- Bearing housing for two pivots in a lift arm: one for the boom, one for the rear end of its air cylinder.
- First place: across a 50 mm square tube with 4 mm wall, through a hole cut to suit. Second place: across the end of a 40 mm square tube, in a saddle cut to suit.
- Both pivots sit in forks 60 mm wide inside.
- Bushes: two per sleeve, pressed in from the ends, 24 mm outside and 20 mm long, with flanges 31 mm across and 2 mm thick. They run on a 20 mm pin and want a store of grease.
- Load: 6.3 kN across the axis, swinging about 65°.
- 600 a year.

One sleeve can serve both pivots, since the forks are equally wide. Of the 60 mm, two bush flanges take 4 and side play takes 1, which leaves a sleeve 55 mm long. It stands out 2.5 mm on each side of the wider tube and 7.5 mm on the narrower, so there is an edge to weld against.

Outside it measures 31.9 mm, to slip into a 32 mm hole, and it backs nearly the whole of the bush's flange. That leaves nearly 4 mm of wall round the 24 mm bore. The two bushes fill 40 mm, and the 15 mm between them holds the grease.

The sleeve is turned from S355 bar, which welds well to the tubes. Welding would squeeze a finished bore out of round, so it is reamed for the bushes afterwards.

CAD program (OpenSCAD, mm):

```openscad
// Pivot sleeve.

$fn = 96;

LEAD = 0.5;
PIVOT_SLEEVE_D = 32;
PIVOT_SLEEVE_LONG = 55;
PIVOT_BUSH_D = 24;

module bushing(outside, inside, length, edge = LEAD) {
    ro = outside / 2;
    ri = inside / 2;
    rotate_extrude()
        polygon([
            [ri + edge, 0], [ro - edge, 0],
            [ro, edge], [ro, length - edge],
            [ro - edge, length], [ri + edge, length],
            [ri, length - edge], [ri, edge]
        ]);
}

bushing(PIVOT_SLEEVE_D - 0.1, PIVOT_BUSH_D, PIVOT_SLEEVE_LONG);
```
